Users of a burette must see bubbles in its glass cylinder, which stands inside the motor head. This part is the lower front of that head, split through the cylinder's axis. Heights are from the deck on which the head stands.
- Inside: the cylinder, 30 mm across, and its nut, 52 mm across and 15.5 mm high.
- Deck: an O-ring, 52 to 55 mm across. Outside it the deck rises outward at 5°.
- Lock ring: bore 58.4 mm, groove 62.6 mm, lip 3.5 mm up, top at 6.5 mm. It holds the head down on both sides, half on this part: 139 N at stall.
- Rear shell: 63 mm across at the split, with 2.1 mm dowel holes, 5.1 mm deep, at 11 and 50 mm, 29 mm either side.
- Front shell: starts at 55 mm, 63 mm across. Inside 60.5 mm it is cut back by 1.3 mm.
- 2,000 a year, wiped but never steamed.

The part must be clear and also carry load, so I mould it in PC, with a 2.5 mm wall. The cylinder shows from its nut at 15.5 mm up to 55 mm.

The foot is 58 mm across outside and 52.8 mm inside, which clears the ring's bore by 0.2 mm and the nut by 0.4 mm a side. It carries the front half of two lugs, 3.5 mm high, under the ring's lip. At stall their shear is 139 / (2 x 10 x 3.5) = 2 MPa.

The mould draws forward, so a level underside would drag. It rises outward at 5° instead, and lies on the deck's slope.

Four 2 mm dowels, 8 mm long, are glued into holes in the split edge, with small bosses around them. They leave no screw heads in the view. The holes in this part are 3.4 mm deep. With 2.9 mm here, and 5.1 mm in the rear shell, they would make just 8.0 mm, and a dowel 0.25 mm over length, or glue under its end, would hold the split open. Together they now make 8.5 mm, so even that dowel leaves 0.25 mm for glue. At the top a thin lip tucks behind the front shell and covers the joint.

The part in FreeCAD (millimetres):

```python
"""Window. Its lip tucks behind the front shell."""

import FreeCAD as App
import Part
from FreeCAD import Vector
from math import radians, tan

BODY_R, WALL = 31.5, 2.5
LUG_R = 31
LUG_W = 20
LUG_H = 3.5
FOOT_R = 29
FOOT_IN = 26.4
FOOT_H = 7
WINDOW_H = 55
LAP = 1.2
PINS = [(x, z) for x in (-29, 29) for z in (11, 50)]
PIN_D = 2
PIN_OUT = 2.9
PIN_ROOM = 0.5  # for a long dowel, and glue under its end
PIN_HOLE = PIN_D + 0.1
FOOT_SLOPE = [(FOOT_IN + 0.5, 0), (BODY_R, 0), (BODY_R, 0.4)]  # draft under the window's foot


def revolved(profile):
    """A profile of (radius, height) turned about z, through the half where y < 0."""
    points = [Vector(r, 0, z) for r, z in profile]
    face = Part.Face(Part.makePolygon(points + points[:1]))
    return face.revolve(Vector(0, 0, 0), Vector(0, 0, -1), 180)


def housing():
    """The skin up to the window's top, with the bayonet's foot."""
    skin = revolved([
        (FOOT_IN, 0),
        (FOOT_R, 0),
        (FOOT_R, FOOT_H),
        (BODY_R, FOOT_H + 0.5),
        (BODY_R, WINDOW_H),
        (BODY_R - WALL, WINDOW_H),
        (BODY_R - WALL, FOOT_H + WALL + 0.5),
        (BODY_R - 2 * WALL, FOOT_H + WALL),
        (FOOT_IN, FOOT_H + WALL),
    ])
    lugs = Part.makeBox(2 * BODY_R, LUG_W / 2, LUG_H, Vector(-BODY_R, -LUG_W / 2, 0))
    lugs = lugs.common(Part.makeCylinder(LUG_R, LUG_H))
    lugs = lugs.cut(Part.makeCylinder(FOOT_IN, LUG_H))
    return skin.fuse(lugs)


def inward(bosses):
    """Bosses that grow along y from the shell's wall, trimmed within that wall."""
    within = Part.makeCylinder(BODY_R - WALL / 2, WINDOW_H)
    return [boss.common(within) for boss in bosses]


def along_y(x, z, d, start, end, draft=0.0):
    """A round along y; with draft it narrows from start to end."""
    r, length = d / 2, end - start
    base, way = Vector(x, start, z), Vector(0, 1, 0)
    if draft:
        return Part.makeCone(r, r - length * tan(radians(draft)), length, base, way)
    return Part.makeCylinder(r, length, base, way)


lip = BODY_R - WALL / 2 - 0.05
window = housing()
window = window.multiFuse(inward([along_y(x, z, 5.2, -16, 0, 0.7) for x, z in PINS])).removeSplitter()
window = window.fuse(revolved([(BODY_R - WALL, WINDOW_H), (lip, WINDOW_H), (lip, WINDOW_H + LAP - 0.2), (BODY_R - WALL, WINDOW_H + LAP)]))
# top and foot slope
window = window.cut(revolved([(lip + 0.3, WINDOW_H), (BODY_R + 1, WINDOW_H), (BODY_R + 1, WINDOW_H - 0.3)]))
window = window.cut(revolved(FOOT_SLOPE))
for x, z in PINS:
    window = window.cut(along_y(x, z, PIN_HOLE, -PIN_OUT - PIN_ROOM, 0))

result = window
Part.show(result)
```
